- Front frame of a portable hydraulic rebar bender. It guides the piston rod and returns 90 kN from the former to the cylinder, or 100 kN when the safety valve opens at 300 bar, passing below the bar. Datum: the head's joint face to the cylinder, and the thrust axis.
- Cylinder: 95 mm face behind a 0.5 mm gasket, 65 mm bore, ten M8 threads on an 80 mm circle, 30° apart, none within 45° of straight down. A 6 mm drain 38.5 mm below the axis must reach the spring room.
- Piston: 30 mm rod; it must stop 5.5 mm behind the datum. Its springs, up to 52.5 mm across, seat 35 mm ahead.
- Rod rings: wiper 30 × 38 × 5, U-cup 30 × 38 × 5, guide 30 × 33 × 5.5.
- Former: eye 34.3 × 28.3 mm, mouth rounded 8 mm, centred 184 mm ahead; underside 17 mm below the axis, height 31 mm; held by a 42 × 3 mm cap with an M8 × 20 cap screw.
- Shoe: sole 21 mm below the axis, sweeping 66 to 138 mm ahead.
- Handle saddle: 48 mm ahead, seat 56 mm below, M6 screws at ±11 mm; its cheeks stand 44 mm apart, beside the head's neck.
- Outdoors; 3,000 a year.

The arm's middle runs about 40 mm below the thrust line, so 90 kN bends it with 90 × 0.04 = 3.6 kN m, and 100 kN with 4.0 kN m. I make arm, post, rod guide and flange one drop forging in 42CrMo4, because milling from solid would start with a 17 kg block. It is then hardened and tempered to 40 HRC, machined, zinc plated and baked; hardening after machining would distort the spigot, which has only 0.04 mm of play in the bore.

The dies part on the upright middle plane, so they can form the pockets in the arm's sides. The arm is 48 mm wide and about 41 mm deep near the hub. The pockets are 7 mm deep and leave a 34 mm web near mid-depth, where bending stress is low.

Arm and post have 8 mm root radii. Peak stress at the arm's root is estimated at 930 MPa under 90 kN, and so at 1,030 MPa under 100 kN, still to be tested. The usual temper of 42CrMo4 yields at about 650 MPa in this thickness; 40 HRC raises that to about 1,100 MPa.

The 34 × 28 mm post is oblong, so the former cannot turn on it. The slideway lies 21.5 mm below the axis, 0.5 mm under the shoe. The spigot centres the head in the bore, and its end stops the piston. A slot in the joint face links drain and spring room.

CAD program (FreeCAD, mm):

```python
"""Head."""

import math
import FreeCAD as App
import Part
from FreeCAD import Vector


def polar(radius, *angles):
    return [(radius * math.cos(math.radians(a)), radius * math.sin(math.radians(a))) for a in angles]


def both_sides(half):
    return half + [(u, -v, *r) for u, v, *r in reversed(half) if v]


AXIS = 72  # reach of the trimming prisms from the thrust axis, clear of the forging
PITCH = {3: 0.5, 4: 0.7, 5: 0.8, 6: 1, 8: 1.25}
BORE = 65
ROD = 30
FLANGE_D, FLANGE_T, SPIGOT = 95, 16, 5.5
HUB_D, RELIEF_X, NOSE_X = 65, -23, -58
SPRING_ROOM, SPRING_X = 54, -35
GLAND_D, WIPER_MOUTH = ROD + 0.4, 35  # the rod touches only its three rings
WIPER_GROOVE = (-56.5, -51.5, 38)  # wiper 30 x 38 x 5/6.5
ROD_GROOVE = (-50, -44.3, 38)  # U-cup 30 x 38 x 5
GUIDE_GROOVE = (-42.8, -37.2, 33)  # guide ring 30 x 33 x 5.5
HEAD_SECTION = [(RELIEF_X, 63), (-FLANGE_T, 63), (-FLANGE_T, FLANGE_D), (0, FLANGE_D, 0.5), (0, BORE - 0.04), (SPIGOT, BORE - 0.04, 0.5),
                (SPIGOT, SPRING_ROOM, 0.5), (SPRING_X, SPRING_ROOM), (SPRING_X, GLAND_D, 1), (NOSE_X, GLAND_D), (NOSE_X, 40)]
HEAD_SCREWS = polar(40, *range(-45, 226, 30))
ARM_W, NECK_W, ARM_TOP, ROOT_R = 48, 42, -21.5, 8
ARM_SIDE = [(-208, -13.5), (-158, -13.5, 4), (-150, -18, 6), (-66, -18, 6), (-59, -10), (-59, 0), (-17, 0), (-17, -36), (-26, -36, 3), (-39, -59, 6), (-57, -59, 4), (-64, -63, 6), (-197, -57, 44)]
ARM_POCKETS = [[(-193, -27, 4), (-166, -27, 4), (-166, -49, 4), (-181, -43, 16)], [(-157, -28, 5), (-72, -32, 5), (-72, -53, 5), (-157, -50, 5)]]
PAD_X, PAD_TOP = -161, -17
POST_X, POST_L, POST_W, POST_TOP = -184, 34, 28, 14.2  # the cap seats on the post
POST_THREAD, POST_ROOT = 20, ROOT_R
SADDLE_Z, SADDLE_SEAT, SADDLE_THREAD = -56, 20, 14
DRAIN_Z, DRAIN_D, DRAIN_DEEP = -38.5, 6, 5  # joins the spring room to the cylinder's drain
HANDLE_X = -48
SADDLE_SCREWS = [(HANDLE_X, -11), (HANDLE_X, 11)]
ORIGIN, X, Y, Z = Vector(0, 0, 0), Vector(1, 0, 0), Vector(0, 1, 0), Vector(0, 0, 1)


def outline(points, inset=0):
    """A wire from corners, rounded where they have a radius, and moved in by the inset."""
    corners = [Vector(u, v, 0) for u, v, *_ in points]
    turn = math.copysign(1, sum(a.cross(b).z for a, b in zip(corners, corners[1:] + corners[:1])))
    arcs = []
    for k, corner in enumerate(corners):
        a = (corner - corners[k - 1]).normalize()
        b = (corners[(k + 1) % len(corners)] - corner).normalize()
        corner = corner + Vector(-a.y - b.y, a.x + b.x, 0) * (turn * inset / (1 + a.dot(b)))
        radius = 0
        if len(points[k]) == 3:
            radius = points[k][2] - inset * math.copysign(1, turn * a.cross(b).z)
        half = a.getAngle(b) / 2
        reach = radius * math.tan(half)
        middle = corner + (b - a).normalize() * (radius / math.cos(half) - radius)
        arcs.append((corner - a * reach, middle, corner + b * reach))
    edges = []
    for k, (start, middle, end) in enumerate(arcs):
        edges.append(Part.LineSegment(arcs[k - 1][2], start).toShape())
        if len(points[k]) == 3:
            edges.append(Part.Arc(start, middle, end).toShape())
    return Part.Wire(edges)


def slot(length, width):
    """A slot along x, centred, by its overall sizes."""
    r = width / 2
    c = length / 2 - r
    return Part.Wire([
        Part.LineSegment(Vector(-c, -r, 0), Vector(c, -r, 0)).toShape(),
        Part.Arc(Vector(c, -r, 0), Vector(c + r, 0, 0), Vector(c, r, 0)).toShape(),
        Part.LineSegment(Vector(c, r, 0), Vector(-c, r, 0)).toShape(),
        Part.Arc(Vector(-c, r, 0), Vector(-c - r, 0, 0), Vector(-c, -r, 0)).toShape(),
    ])


def plate(points, low, high):
    """An outline extruded between two heights."""
    return Part.Face(outline(points).translated(Vector(0, 0, low))).extrude(Vector(0, 0, high - low))


def prism(corners, way):
    """A polygon in space, extruded."""
    return Part.Face(Part.makePolygon(corners + corners[:1])).extrude(way)


def chamfered(section):
    """The corners of a turned section, with its chamfers drawn out."""
    sign, corners = lambda v: (v > 1e-6) - (v < -1e-6), []
    for k, (z, d, *c) in enumerate(section):
        for zn, dn, *_ in (section[k - 1], section[(k + 1) % len(section)]) if c else ():
            along = abs(zn - z) > abs(dn - d)
            corners.append((z + along * c[0] * sign(zn - z), d + (not along) * 2 * c[0] * sign(dn - d)))
        corners += [] if c else [(z, d)]
    return corners


def turned(section):
    corners = [Vector(z, d / 2, 0) for z, d in chamfered(section)]
    return Part.Face(Part.makePolygon(corners + corners[:1])).revolve(ORIGIN, X, 360)


def holes(places, d, depth, way):
    """Cutters for holes which start at the places and go one way."""
    return [Part.makeCylinder(d / 2, depth, Vector(*place), way) for place in places]


def tapped(places, size, depth, way):
    """Blind threads, drilled two pitches deeper."""
    pitch = PITCH[size]
    return holes(places, size, depth, way) + holes(places, round(size - pitch, 1), depth + 2 * pitch, way)


def side(shape, y):
    """Stands a shape drawn in XY upright at y; its height then runs along -y."""
    return shape.rotated(ORIGIN, X, 90).translated(Vector(0, y, 0))


def drafted(y, points, length, draft):
    """An upright outline extruded from y along -y, narrowing by the draft."""
    end = outline(points, length * math.tan(math.radians(draft))).translated(Vector(0, 0, length))
    return side(Part.makeLoft([outline(points), end], True, True), y)


def head_forging():
    """The head as forged, parted at y = 0."""
    tip = ARM_SIDE[0][0]
    plan = both_sides([(tip + 2, ARM_W / 2, 22), (NOSE_X - 1, ARM_W / 2, 4), (NOSE_X + 3, NECK_W / 2, 4), (0, NECK_W / 2)])
    arm = drafted(0, ARM_SIDE, ARM_W / 2 + 1, 5).common(plate(plan, -AXIS, 0))
    # the lower rim, without the upright edges
    rim = [e for e in arm.Edges if e.CenterOfMass.z < -30 and e.BoundBox.YMax < -1 and e.BoundBox.XLength > 0.1]
    arm = arm.makeFillet(3, rim)
    for pocket in ARM_POCKETS:
        punch = drafted(ARM_W / 2, pocket, 7, 12)
        punch = punch.makeFillet(2, [e for e in punch.Edges if e.CenterOfMass.y < ARM_W / 2 - 7 + 0.01])
        arm = arm.cut(punch.mirror(ORIGIN, Y))
    arm = arm.fuse(arm.mirror(ORIGIN, Y)).removeSplitter()

    hub = turned([(NOSE_X - 4, 0), (NOSE_X - 4, 49), (-44, HUB_D), (0, HUB_D), (0, 0)])
    cheeks = [Vector(NOSE_X - 4, y, z) for z, y in both_sides([(0, ARM_W / 2), (ARM_TOP, ARM_W / 2), (-27, NECK_W / 2 - 1)])]  # blend the arm's sides into the nose
    hub = hub.fuse(prism(cheeks, X * 20)).removeSplitter()
    hub = hub.common(plate(both_sides([(NOSE_X - 3.5, 0), (NOSE_X - 0.5, 34), (0, 34)]), -AXIS, AXIS))

    flange = plate(both_sides([(RELIEF_X + 1, 0), (-FLANGE_T - 1.5, 50), (SPIGOT - 0.5, 50), (SPIGOT + 3.8, 0)]), -AXIS, AXIS)
    flange = flange.common(Part.makeCylinder((FLANGE_D + 3) / 2, 40, Vector(RELIEF_X, 0, 0), X))

    post = Part.Face(slot(POST_L + 3, POST_W + 3)).extrude(Z * 40).translated(Vector(POST_X, 0, PAD_TOP))
    narrower = 2 * 10 * math.tan(math.radians(20))
    root = Part.makeLoft([slot(POST_L + 9, POST_W + 9),
                          slot(POST_L + 9 - narrower, POST_W + 9 - narrower).translated(Z * 10)], True, True)  # stock for the post's root
    post = post.fuse(root.translated(Vector(POST_X, 0, PAD_TOP + 1.5))).removeSplitter()
    gable = [(-20, PAD_TOP), (20, PAD_TOP), (20, POST_TOP + 1), (0, POST_TOP + 3), (-20, POST_TOP + 1)]
    post = post.common(prism([Vector(0, y, z) for y, z in gable], X * tip))
    return arm.fuse(hub).fuse(flange).fuse(post).removeSplitter()


head = head_forging().common(Part.makeBox(300, 200, 200, Vector(RELIEF_X - 300, -100, -100)))
head = head.fuse(turned(HEAD_SECTION)).removeSplitter()

cutters = holes([(0, 0, 0)], SPRING_ROOM, -SPRING_X, -X)
cutters += holes([(0, 0, 0)], GLAND_D, 5 - NOSE_X, -X)
cutters += holes([(WIPER_GROOVE[1], 0, 0)], WIPER_MOUTH, 14, -X)
cutters.append(Part.makeCone(GLAND_D / 2, GLAND_D / 2 + 1, 1, Vector(SPRING_X - 1, 0, 0), X))
for start, end, d in (WIPER_GROOVE, ROD_GROOVE, GUIDE_GROOVE):
    cutters += holes([(start, 0, 0)], d, end - start, X)

# slideway, pad and post
milled = Part.makeBox(PAD_X + ROOT_R + 220, 2 * ARM_W, 40 - PAD_TOP, Vector(-220, -ARM_W, PAD_TOP))
milled = milled.cut(Part.Face(slot(POST_L, POST_W)).extrude(Z * (POST_TOP - PAD_TOP)).translated(Vector(POST_X, 0, PAD_TOP)))
post_foot = [e for e in milled.Edges if abs(e.CenterOfMass.z - PAD_TOP) < 0.01
             and abs(e.CenterOfMass.x - POST_X) < 20 and abs(e.CenterOfMass.y) < 20]
cutters.append(milled.makeFillet(POST_ROOT, post_foot))
way = [(NOSE_X, 40), (NOSE_X, ARM_TOP, ROOT_R), (PAD_X, ARM_TOP, ROOT_R), (PAD_X, 40)]
cutters.append(side(plate(way, -ARM_W, ARM_W), 0))

cutters += tapped([(POST_X, 0, POST_TOP)], 8, POST_THREAD, -Z)
cutters.append(Part.makeBox(SADDLE_SEAT, ARM_W, 10, Vector(HANDLE_X - SADDLE_SEAT / 2, -ARM_W / 2, SADDLE_Z - 10)))
cutters += tapped([(x, y, SADDLE_Z) for x, y in SADDLE_SCREWS], 6, SADDLE_THREAD, Z)
cutters += holes([(0, y, z) for y, z in HEAD_SCREWS], 8.5, FLANGE_T, -X)
drain = Part.Face(slot(16 + DRAIN_D, DRAIN_D)).extrude(Z * (SPIGOT + DRAIN_DEEP))
cutters.append(drain.rotated(ORIGIN, Y, 90).translated(Vector(-DRAIN_DEEP, 0, DRAIN_Z + 8)))

for cutter in cutters:
    head = head.cut(cutter)

result = head.removeSplitter()
Part.show(result)
```
